One shaft runs through our servo motor, from the customer's coupling to the encoder. Stations are from the mounting face, negative toward the coupling.

| Neighbour | Bore, mm | Station, mm |
|---|---|---|
| Coupling, 5 mm key | 16 h6 | -40 to -10 |
| Oil seal | 20 | -8.8 to -2.8 |
| Front bearing, fixed both ways | 20 | -1 to 13 |
| Brass balance rings and rotor iron, shrunk on | rings 23.96, iron 24 | 20.5 to 99.5 |
| Brake magnet and armature, not touching | 24.5 | 112.5 to 144 |
| Brake hub, key 5 × 5 × 10 | 20 | 144.65 to 156.15 |
| Rear bearing | 15 | 159 to 170 |
| Encoder hub, key 3 × 3 × 6, M4 screw | 10 | 171.5 to 180 |

Bearing and brake hub are each held by a DIN 471 20 × 1.2 circlip. The tip sees 323 N across and 284 N along; peak torque is 9.55 N m at up to 6000 rpm. We make 12,000 a year.

C45 is strong enough without hardening, but too soft under the oil seal. At 6000 rpm the lip runs at 6.3 m/s, and above 4 m/s its track should have about 55 HRC; plain C45 stays under 25. So the track is induction-hardened from -9 to -4 mm, to at least 55 HRC and at least 0.3 mm deep once ground. I turn the shaft from bar, mill the keyways, have the track hardened, and then grind it and the seats between centres, so that they all run true to one axis.

The 27 mm collar between 13 and 20.5 mm does two jobs: the front bearing stops on one side and the front balance ring on the other. Behind the rotor the shaft drops to 23 mm, which leaves 0.75 mm all round inside the brake magnet. The step from there to 20 mm is the brake hub's stop.

The weakest place is the inner end of the output keyway, 27 mm from the tip. Counted as a plain 13 mm round, it sees 323 × 27 / 216 = 40 MPa in bending, or about 56 MPa together with peak torque, which C45 carries easily.

Bearing seats are 0.012 mm over size and the rotor's seat 0.02 mm. The coupling, brake hub and encoder seats are slightly under, so those parts slide on. Both ends have an M4 thread inside a 60° centre.

CAD program (CadQuery, mm):

```python
"""Shaft, of C45.

The oil seal's track, from station -9 to -4, is induction-hardened before grinding:
at least 55 HRC, and at least 0.3 deep once ground.
"""

from math import radians, tan
import cadquery as cq

LEAD = 0.4
POINT = 20  # degrees of a drill's lip
PITCH = {2.2: 0.8, 2.5: 0.45, 3: 0.5, 4: 0.7}
FRONT_BEARING, FRONT_BEARING_AT = (20, 47, 14, 28.6), -1  # 6204: bore, outside, width, inner ring
REAR_BEARING, REAR_BEARING_AT = (15, 35, 11, 21.4), 159  # 6202
STACK_AT, SHEETS, SHEET_T = 25.5, 138, 0.5  # the rotor iron starts here, and is as long as the stator's 138 sheets
TIP_AT, END_D, END_L = -40, 16, 30
KEY_W, KEYWAY_DEEP, KEYWAY_L, KEYWAY_FROM_TIP = 5, 3, 25, 2
END_THREAD, TAIL_THREAD, CENTRE_DEEP = 15, 12, 4.5  # M4, in a 60 degree centre
COLLAR_D, CORE_SEAT_D, NECK_D, HUB_SEAT_D, TAIL_D, TAIL_END_AT = 27, 24, 23, 20, 10, 180
BEARING_PRESS, CORE_PRESS, END_SLIP, HUB_SLIP, TAIL_SLIP = 0.012, 0.02, 0.006, 0.02, 0.01  # on the diameter
CLIP_GROOVE_D = 19
CLIP_GROOVE_W = 1.3
HUB_KEY_L = 10
TAIL_KEY_W, TAIL_KEY_L, TAIL_KEYWAY_DEEP, TAIL_KEY_AT = 3, 6, 1.8, 175  # DIN 6885; it keeps the code disc's angle to the magnets
BALANCE_T = 5
YOKE_AT = 112.5
YOKE_L = 25.5
AIR_GAP = 0.15
ARMATURE_T = 5.8
HUB_L = 11.5
HUB_CLEAR = 0.7
STACK_L = SHEETS * SHEET_T
STACK_END = STACK_AT + STACK_L
RETAINER_AT = FRONT_BEARING_AT + FRONT_BEARING[2]
WAVE_AT = REAR_BEARING_AT + REAR_BEARING[2]
POLES_AT = YOKE_AT + YOKE_L
ARMATURE_AT = POLES_AT + AIR_GAP
DISC_AT = ARMATURE_AT + ARMATURE_T
HUB_AT = DISC_AT + HUB_CLEAR
CLIP_GROOVES = (FRONT_BEARING_AT - CLIP_GROOVE_W, HUB_AT + HUB_L)
KEYWAYS = {  # middle, length, width, and the floor's distance from the axis
    "output": (TIP_AT + KEYWAY_FROM_TIP + KEYWAY_L / 2, KEYWAY_L, KEY_W, END_D / 2 - KEYWAY_DEEP),
    "brake hub": (HUB_AT + HUB_L / 2, HUB_KEY_L, KEY_W, HUB_SEAT_D / 2 - KEYWAY_DEEP),
    "encoder hub": (TAIL_KEY_AT, TAIL_KEY_L, TAIL_KEY_W, TAIL_D / 2 - TAIL_KEYWAY_DEEP)}
END_HOLES = ((END_THREAD, END_THREAD + 3), (TAIL_THREAD, TAIL_THREAD + 3))


def lean(height, angle):
    return height * tan(radians(angle))


SHAFT_STEPS = [  # diameter, and the station where it ends
    (END_D - END_SLIP, TIP_AT + END_L), (FRONT_BEARING[0] + BEARING_PRESS, RETAINER_AT), (COLLAR_D, STACK_AT - BALANCE_T),
    (CORE_SEAT_D + CORE_PRESS, STACK_END + BALANCE_T + 1), (NECK_D, HUB_AT), (HUB_SEAT_D - HUB_SLIP, REAR_BEARING_AT),
    (REAR_BEARING[0] + BEARING_PRESS, WAVE_AT + 1), (TAIL_D - TAIL_SLIP, TAIL_END_AT)]


def stepped(steps, start):
    """The contour of a stepped shaft, with a chamfer on each outside corner; a low step is all chamfer."""
    points, sizes = [], [0, *(d for d, _ in steps), 0]
    for before, (d, end), after in zip(sizes, steps, sizes[2:]):
        first, last = (rise if rise < 1.5 * LEAD else LEAD for rise in (max(d - other, 0) / 2 for other in (before, after)))
        points += [(d / 2 - first, start), (d / 2, start + first), (d / 2, end - last), (d / 2 - last, end)]
        start = end
    return list(dict.fromkeys((round(r, 4), round(z, 4)) for r, z in points))


def turned(points):
    return cq.Workplane("XZ").polyline(points).close().revolve(360, (0, 0, 0), (0, 1, 0))


def tapped_centre(d, thread, depth):
    """A blind hole under z = 0, with its centre, its thread and the drill's point."""
    core = d - PITCH[d]
    return turned([
        (0, 0), (lean(CENTRE_DEEP, 30), 0), (d / 2, lean(d / 2, 60) - CENTRE_DEEP), (d / 2, -thread),
        (core / 2, -thread), (core / 2, -depth), (0, -depth - lean(core / 2, POINT))])


shaft = turned([(0, TIP_AT), *stepped(SHAFT_STEPS, TIP_AT), (0, TAIL_END_AT)])

for z in CLIP_GROOVES:
    shaft = shaft.cut(
        cq.Workplane("XY", origin=(0, 0, z)).circle(COLLAR_D / 2).circle(CLIP_GROOVE_D / 2).extrude(CLIP_GROOVE_W))

for z, length, width, floor in KEYWAYS.values():
    shaft = shaft.cut(cq.Workplane("YZ", origin=(floor, 0, z)).slot2D(length, width, 90).extrude(width))

end_hole, tail_hole = (tapped_centre(4, thread, depth) for thread, depth in END_HOLES)
shaft = shaft.cut(end_hole.rotate((0, 0, 0), (1, 0, 0), 180).translate((0, 0, TIP_AT)))
shaft = shaft.cut(tail_hole.translate((0, 0, TAIL_END_AT)))

result = shaft
```
